Background: this hand lever locks a drone's folding arm in flight. It lies flat on the arm's half of the hinge. In plan, x runs outward from the hinge's meeting faces and y outboard from the arm's middle.
- Pivot: 8 mm sleeve, 8.4 mm long, at (24, 20).
- Catch: fixed 10 mm post at (-12, 20), with a head 9 mm above the deck.
- The arm must latch by itself when swung home, without rattle as parts wear.
- Spring: 6 mm across, 14 N, pushing outboard at x = 7 and ending at y = 14.
- A lug at x 0 to 14, y -14 to -6, must stop the lever at 14° open and, off its post, 3° past home.
- A 5 mm magnet at (-15, 1) tells a sensor it is shut.
- Thumb grip: M3 screws at x = 46 and 58, y = 20.
- Pull: 900 N.
- Left and right hinges; 12,000 a year.

The outline does nearly all the work here, so the lever is an 8 mm plate milled from 7075-T6. Every hole goes through or lies at mid-thickness, so one part turned over serves both hands.

The claw's face is tilted 6°. The spring draws it further round the post as it wears, while friction stops the 900 N from pushing it back. Its outside is a ramp, by which the post pushes the lever aside as the arm comes home. A shoulder on the hook meets the lug at 14° open, and a tapered finger behind the lug stops the lever 3° past home.

Between shoulder and throat the metal narrows to 4.9 mm. The pull runs from the claw's face to the pivot and passes 7.1 mm from there, which gives about 220 MPa with the direct tension. That is 44% of 7075-T6's yield, and four fifths of what 6061-T6 has. Inside corners have 3.5 mm radii. A pocket 2.5 mm deep keeps the spring in place.

The part in FreeCAD (millimetres):

```python
"""Latch lever."""

import math
import FreeCAD as App
import Part
from FreeCAD import Vector

GLUE_PLAY = 0.1
SENSOR_AT, LOCK_MAGNET = (-15, 1), (5, 3)  # the magnet is in the lever's hook, so the sensor reports only a lever that is home on its stud
STUD_X = -12
LATCH_Y = 20
LEVER_PIVOT_X = 24
LEVER_END = 64
LEVER_W = 17
LEVER_T = 8
STUD_D = 10
LEVER_SLEEVE = (8, 6.2)
LEVER_LIFT = 14
LATCH_WEDGE, CLAW_REACH, CLAW_W, HOOK_BACK = 6, 3, 12, -7  # claw and stud meet on a self-locking wedge
LATCH_SPRING_X, LATCH_SPRING_D, LATCH_SPRING_Y, SPRING_LUG = 7, 6, (-9, 14), (-14, -6, 14)  # the lug: from y, to y, and how long
LEVER_REST, FINGER_END, FINGER_W = 3, -10, (7, 4)  # off its stud, the lever stops so many degrees past home, with a finger behind the lug
GRIP_X = 52
GRIP_SCREW_X = 6
X, Y, Z = Vector(1, 0, 0), Vector(0, 1, 0), Vector(0, 0, 1)
BOTH = (1, -1)


def lean(height, draft):
    return abs(height) * math.tan(math.radians(draft))


def turned(vector, angle):
    return App.Rotation(Z, angle).multVec(vector)


def bore(x, y, d):
    return Part.makeCylinder(d / 2, LEVER_T, Vector(x, y, LEVER_T / 2), -Z)


def blind_bore(at, along, d, depth):
    return [Part.makeCylinder(d / 2, depth, at, along),
            Part.makeCone(d / 2, 0, lean(d / 2, 31), at + along * depth, along)]


LEVER_HOLES = [bore(LEVER_PIVOT_X, LATCH_Y, LEVER_SLEEVE[0] + 0.03), bore(*SENSOR_AT, LOCK_MAGNET[0] + GLUE_PLAY),
               *[bore(GRIP_X + s * GRIP_SCREW_X, LATCH_Y, 3) for s in BOTH]]
LEVER_POCKET = blind_bore(Vector(LATCH_SPRING_X, LATCH_Y - LEVER_W / 2, 0), Y, LATCH_SPRING_D + 0.4, LATCH_SPRING_Y[1] - LATCH_Y + LEVER_W / 2)


def lever_stop(x, angle, ends):
    """The edge of the lever, between two values of y, that lies on the lug's face at x when the lever is turned by angle."""
    heel = Vector(LEVER_PIVOT_X, LATCH_Y, 0) + turned(Vector(x - LEVER_PIVOT_X, 0, 0), -angle)
    along = turned(Y, -angle)
    return [heel + along * ((y - heel.y) / along.y) for y in ends]


def round_corners(body, points, radius):
    edges = [e for e in body.Edges if any((e.CenterOfMass - p).Length < 0.01 for p in points)]
    return body.makeFillet(radius, edges)


def lever_blank():
    """The claw's outside is a ramp, by which the stud pushes it aside as the arm comes home; opened, the hook's shoulder meets the spring's lug."""
    stud, near, far = Vector(STUD_X, LATCH_Y, 0), LATCH_Y - LEVER_W / 2, LATCH_Y + LEVER_W / 2
    floor, tip = [stud + turned(Vector(-STUD_D / 2, y, 0), LATCH_WEDGE) for y in (-STUD_D / 2 - 1, CLAW_REACH + 1)]
    shoulder = lever_stop(0, LEVER_LIFT, (HOOK_BACK, near))
    rest = lever_stop(SPRING_LUG[2], -LEVER_REST, (near, FINGER_END))
    finger = [*rest, rest[1] + X * FINGER_W[1], rest[0] + X * FINGER_W[0]]
    throat = [Vector(STUD_X + STUD_D / 2 + 1, floor.y, 0), floor]
    inside = [shoulder[1], finger[0], finger[-1], *throat]
    corners = [*shoulder, *finger, Vector(LEVER_END, near, 0), Vector(LEVER_END, far, 0), Vector(4, far, 0), *throat,
               tip, tip - X * 3, Vector(tip.x - CLAW_W, near - 3, 0), Vector(tip.x - CLAW_W / 2, HOOK_BACK, 0)]
    plan = Part.Face(Part.makePolygon([*corners, corners[0]]))
    blank = plan.translated(Z * (-LEVER_T / 2)).extrude(Z * LEVER_T)
    # the upright edges have their centres at z = 0, on the corners
    blank = round_corners(blank, inside, 3.5)
    return round_corners(blank, corners, 1)


def make_latch_lever():
    """Turned over, it serves the mirrored hinge."""
    lever = lever_blank()
    for hole in [*LEVER_HOLES, *LEVER_POCKET]:
        lever = lever.cut(hole)
    return lever


result = make_latch_lever()
Part.show(result)
```
